- A soft guard at the lower back of a walking exoskeleton. It hangs between the wearer's seat and the metal pelvis beam and its plastic cover behind.
- Datum: height above the hip axis, on the centreline.
- It is sewn to the cover of the back pad, whose lower edge is at 45 mm. The seam may reach up to about 70 mm.
- The beam's lower edge is at 17 mm and the cover's at −35 mm; both should be screened.
- The cover is 184 mm wide at the top and narrows toward its foot.
- The wearer sits down and stands up in it, so it must fold without hard corners.
- No load but rubbing. Washed together with the pad cover.
- 100 a year.

Since it only has to hang, fold and be washed, a single piece of padded fabric does the job, 4 mm thick and without stiffeners. A laser cuts it flat, and no bend or dart is needed.

It is 130 mm long. Sewn on with its top edge at 65 mm, it laps the pad by 20 mm for the seam and hangs to −65 mm, 30 mm below the plastic cover. The top is 180 mm wide, close to the width of the cover; the ends of the beam reach beyond it. Over the last 70 mm it tapers to 120 mm, to stay clear of the thighs when the wearer sits. The lower corners are rounded at 25 and 40 mm, so they neither curl nor press into the wearer.

CAD program (FreeCAD, mm):

```python
"""Seat flap. The origin is the middle of its top edge, 65 above the hip axis; y is up, z toward the wearer."""

import math
import FreeCAD as App
import Part
from FreeCAD import Vector

CASE_HALF = 92
BELLY_THICK = 4


def outline(*corners):
    """The face of a polygon; a corner's third number is its radius."""
    points, stops = [Vector(c[0], c[1], 0) for c in corners], []
    for k, corner in enumerate(corners):
        here = points[k]
        back = (points[k - 1] - here).normalize()
        on = (points[(k + 1) % len(points)] - here).normalize()
        half = back.getAngle(on) / 2
        reach, bulge = corner[2] / math.tan(half), corner[2] / math.sin(half) - corner[2]
        stops.append([here + back * reach, here + (back + on).normalize() * bulge, here + on * reach])
    edges = []
    for stop, following in zip(stops, stops[1:] + stops[:1]):
        edges.append(Part.Arc(*stop).toShape())
        edges.append(Part.LineSegment(stop[-1], following[0]).toShape())
    return Part.Face(Part.Wire(edges))


def both_sides(*corners):
    """The corners of an outline that is symmetric about the y axis, from those of its right half."""
    return [*corners, *[(-c[0], *c[1:]) for c in reversed(corners) if c[0]]]


def seat_flap():
    blank = outline(*both_sides((60, -130, 25), (CASE_HALF - 2, -60, 40), (CASE_HALF - 2, 0, 5)))
    return blank.extrude(Vector(0, 0, BELLY_THICK))


result = seat_flap()
Part.show(result)
```
